A cabinet transformer's earth wire is clamped from below against a fixed steel arm. The piece wanted here draws it up. Datum: the clamp screw's axis and the arm's underside.

- Arm: 9 mm wide, 1.5 mm thick, ending 5 mm in front of the axis, with a 4.3 mm hole on it. From 5.5 mm behind the axis it widens to 11 mm.
- M4 x 8 screw from above, through a 0.9 mm spring washer and the arm; it reaches 5.6 mm below the arm.
- Another screw's head stands 8.2 mm behind the axis.
- Copper wire to 4 mm² (2.3 mm solid), bare, hooked round the screw. It must not escape sideways.
- The piece must not turn with the screw, and should be guided while it opens for the wire.
- Good, lasting contact with copper in cabinet air.
- 10,000 a year.

Brass C260 suits both the contact and the deep forming, and a progressive die makes the piece from 1.2 mm strip, copper flashed afterwards.

It is a U, 12 mm wide and 9.5 mm long. Its sides stand 9.6 mm apart, so they pass the 9 mm arm with 0.3 mm each side; that stops it turning. They are 4 mm high, so the arm guides the saddle until it is nearly 4 mm open, more than the wire needs. Between screw and side there are 2.8 mm for the 2.3 mm wire, and the side keeps it in.

Plain strip would give under two turns of M4 thread. A collar drawn 1.3 mm downward makes it 2.5 mm, or three and a half turns, away from the wire. Towards the rear the saddle ends 4.75 mm from the axis, 0.75 mm short of where the arm widens and well clear of the other screw's head.

It is not captive: with the screw right out, it drops off.

The part in build123d (millimetres):

```python
"""Earth saddle. Draws the earth wire, hooked round the screw, up against the lug's arm, which keeps it from turning; z = 0 is its floor."""

from build123d import *

LUG_CORNER = 1
SADDLE_W = 12
SADDLE_T, SADDLE_L, SADDLE_H, COLLAR_H = 1.2, 9.5, 4, 1.3
SADDLE_R = 0.8 * SADDLE_T
M4 = (4, 0.7, 8, 3.1, 4.9)


def both_sides(half):
    """An outline that is symmetric about its upright axis."""
    return [*half, *[(-u, v) for u, v in reversed(half) if u]]


def bent_section(middle_line, thickness, radius):
    """The section of a bent strip."""
    with BuildSketch() as section:
        with BuildLine():
            FilletPolyline(*middle_line, radius=radius + thickness / 2)
        trace(line_width=thickness)
    return section.sketch


SADDLE_LINE = both_sides([((SADDLE_W - SADDLE_T) / 2, z) for z in (SADDLE_H, -SADDLE_T / 2)])

with BuildPart() as saddle:
    with BuildSketch(Plane.XZ):
        add(bent_section(SADDLE_LINE, SADDLE_T, SADDLE_R))
    extrude(amount=SADDLE_L / 2, both=True)
    fillet(saddle.edges().filter_by(Axis.X).group_by(Axis.Z)[-1], LUG_CORNER)
    with BuildSketch():
        Circle((M4[0] + SADDLE_T) / 2)  # drawn collar
    extrude(amount=-SADDLE_T - COLLAR_H)
    Hole(M4[0] / 2)

result = saddle.part
```
